- Supports the locking pin of a joint brake in a robot arm, so that the pin's solenoid takes no side load.
- Datum: pin axis and the flat aluminium face below it; x points away from the joint's axis.
- Pin: 3 mm, moving along its axis. Raised, its tip is at 4.6 mm; dropped, at 1.6 mm.
- A star wheel turns between heights 1.8 and 3.8 mm and reaches x = 2.5. Its hub parts, taller than the wheel, end at x = -3.
- A circuit board lies at 13 mm. A post, 5.5 mm across flats, stands 14 mm to one side; wires pass 12 mm to the other.
- The aluminium face ends at x = 12.
- Load: 154 N sideways on the pin, as a blow, both ways.
- Dry, up to about 80 °C.
- 600 a year; one design for all joints.

The pin is struck sideways by a turning wheel, so it needs support just above that wheel. The guide is a small bridge: its foot starts at x = 3.3, outside the star, and its nose reaches over the star at 4.5 mm, 0.7 mm clear. The raised pin still has its tip in the hole.

The pin runs in a 3.2 mm hole, 5.5 mm long. Mean pressure is 154 / (3 x 5.5) = 9 MPa, but the wheel strikes below the hole, so the pressure at its lower edge is several times that, and it comes as repeated blows on thin walls, only 1.1 mm at the nose. That is why it is C45 steel, not aluminium.

Two M3 countersunk screws, 12 mm apart, hold the foot against the sideways blow; sunk heads stay clear of the board. The block is 10 mm high and 21 mm wide, which just passes the post. It is milled from flat bar in two set-ups and blackened.

CAD program (CadQuery, mm):

```python
"""Brake guide. Reaches over the star wheel and takes the blow on the pin into the housing. The pin stands on the Z axis."""

import cadquery as cq

CLEARANCE = {3: 3.4, 4: 4.5, 5: 5.5, 6: 6.6, 8: 9}
SUNK_HEAD = 2.24  # ISO 10642, times the thread
PIN_D = 3
GUIDE = (-2.7, 3.3, 12)
GUIDE_WIDE = 21
GUIDE_Z = (4.5, 10)
GUIDE_SCREW = (7.5, 6)


nose, foot, heel = GUIDE
guide = (
    cq.Workplane("XZ")
    .polyline([(foot, 0), (heel, 0), (heel, GUIDE_Z[1]), (nose, GUIDE_Z[1]), (nose, GUIDE_Z[0]), (foot, GUIDE_Z[0])])
    .close()
    .extrude(GUIDE_WIDE / 2, both=True)
    .faces(">Z")
    .workplane(origin=(0, 0, GUIDE_Z[1]))
    .hole(PIN_D + 0.2)
    .pushPoints([(GUIDE_SCREW[0], s * GUIDE_SCREW[1]) for s in (-1, 1)])
    .cskHole(CLEARANCE[3], SUNK_HEAD * 3 + 2 * 0.1, 90)
)

result = guide
```
